A flat cable rolls in a loop on the floor of a sheet-metal frame, up to 36 mm high. Design the cover that closes this trough at the front. It goes on last and must come off for service.

Take x from the frame's middle, y downward and z forward. The floor's upper face is y = 159, and it is 1.21 mm thick. The cover's front is at z = 110; the cable's edge runs at z = 96, and its loop stays 4 mm from the end walls. The end walls' inner faces are at x = ±153.79, each with a clearance hole for an M3 screw, driven from outside, at y = 139, z = 101.5.

The floor's front edge has openings 9.6 mm wide centred on x = −115, −52.5, 11 and 80. They begin at z = 108.6. In front of them stands a skirt, bent down from the floor, with its back at z = 111.4 and its upper edge, at the openings, at y = 161.8. Two sensor housings stand at x = 23.5 to 57.5 and 103.5 to 137.5, and rise to y = 151. No load but handling; solvent drips. Yearly need: 4,000.

The cover has to hide a 36 mm loop, locate itself across 308 mm and come off with few screws. A laser-cut strip of 1.21 mm stainless 304 with two folds does this.

It stands 40 mm high, from y = 119 to the floor, 4 mm above the loop. Four tabs, 9 mm wide, drop into the floor's openings with 0.3 mm each side and reach 2.3 mm past its underside, 0.7 mm down behind the skirt's edge, so the long lower edge needs no screws. The ends fold back into ears that lie on the inner faces of the end walls. The walls stand 307.58 mm apart, and a cover of just that length jams if it is folded slightly long. So it is 307.2 mm long over the ears, 0.2 mm short at each end; the screws then draw walls and ears together. Each ear carries an M3 clinch nut, so no loose nut has to be held behind it.

Two notches in the lower edge, up to y = 150.3, clear the sensor housings. The strip is too long for tumbling, so its edges are brushed.

CAD program (OpenSCAD, mm):

```openscad
// Front flange. Closes the flex's trough; its tabs stand in the floor, its ears are screwed to the end plates.

$fn = 96;

SHEET = 1.21;
BEND = 1.6;
KNEE = BEND + SHEET;  // outside radius of a bend
CLINCH_M3 = 4.2;
HALF = 155;  // outer faces of the end plates
INSIDE = HALF - SHEET;
END_PLAY = 0.2;  // between each ear and its end plate, as the folds vary; the screws close it
EAR_FACE = INSIDE - END_PLAY;  // outer faces of the ears
FRONT = 110;
FLOOR = 159;
FLANGE_TOP = 119;
FLANGE_TABS = [-115, -52.5, 11, 80];
FLANGE_TAB_W = 9;
FLANGE_SCREW = [139, 101.5];  // y, z
TRAY_X = [38.5, 118.5];
TRAY_PEG_Y = 170;
TRAY_HALF = 15;
TRAY_EAR = 6;
TRAY_TOP = -19;
TRAY_GAPS = [for (x = TRAY_X) [x - TRAY_HALF - 0.7, x + TRAY_HALF + TRAY_EAR + 1]];
eps = 0.01;

// A rectangle between limits.
module patch(u0, u1, v0, v1) {
    translate([u0, v0]) square([u1 - u0, v1 - v0]);
}

// Section of a right-angle bend about the origin; its ends run on by eps into the sheet.
module bend_section() {
    steps = 24;
    polygon(concat(
        [for (i = [0:steps]) KNEE * [cos(90 * i / steps), sin(90 * i / steps)]],
        [[-eps, KNEE], [-eps, BEND]],
        [for (i = [steps:-1:0]) BEND * [cos(90 * i / steps), sin(90 * i / steps)]],
        [[BEND, -eps], [KNEE, -eps]]
    ));
}

module fold() {
    translate([EAR_FACE - KNEE, FLOOR - 2, FRONT - KNEE])
        rotate([90, 0, 0])
            linear_extrude(FLOOR - 2 - FLANGE_TOP) bend_section();
}

module ear() {
    r = 2;
    bottom = FLANGE_SCREW[1] - 6;
    translate([EAR_FACE - SHEET, 0, 0])
        rotate([90, 0, 90])
            linear_extrude(SHEET)
                difference() {
                    hull() {
                        for (y = [FLANGE_TOP + r, FLOOR - 2 - r])
                            translate([y, bottom + r]) circle(r);
                        patch(FLANGE_TOP, FLOOR - 2, FRONT - KNEE - 1, FRONT - KNEE);
                    }
                    translate(FLANGE_SCREW) circle(d = CLINCH_M3);
                }
}

module flange() {
    translate([0, 0, FRONT - SHEET])
        linear_extrude(SHEET) {
            difference() {
                patch(KNEE - EAR_FACE, EAR_FACE - KNEE, FLANGE_TOP, FLOOR);
                for (gap = TRAY_GAPS)
                    patch(gap[0], gap[1], TRAY_PEG_Y + TRAY_TOP - 0.7, FLOOR + eps);
            }
            for (x = FLANGE_TABS)
                patch(x - FLANGE_TAB_W / 2, x + FLANGE_TAB_W / 2, FLOOR - eps, FLOOR + 3.5);
        }
    for (side = [0, 1])
        mirror([side, 0, 0]) {
            fold();
            ear();
        }
}

flange();
```
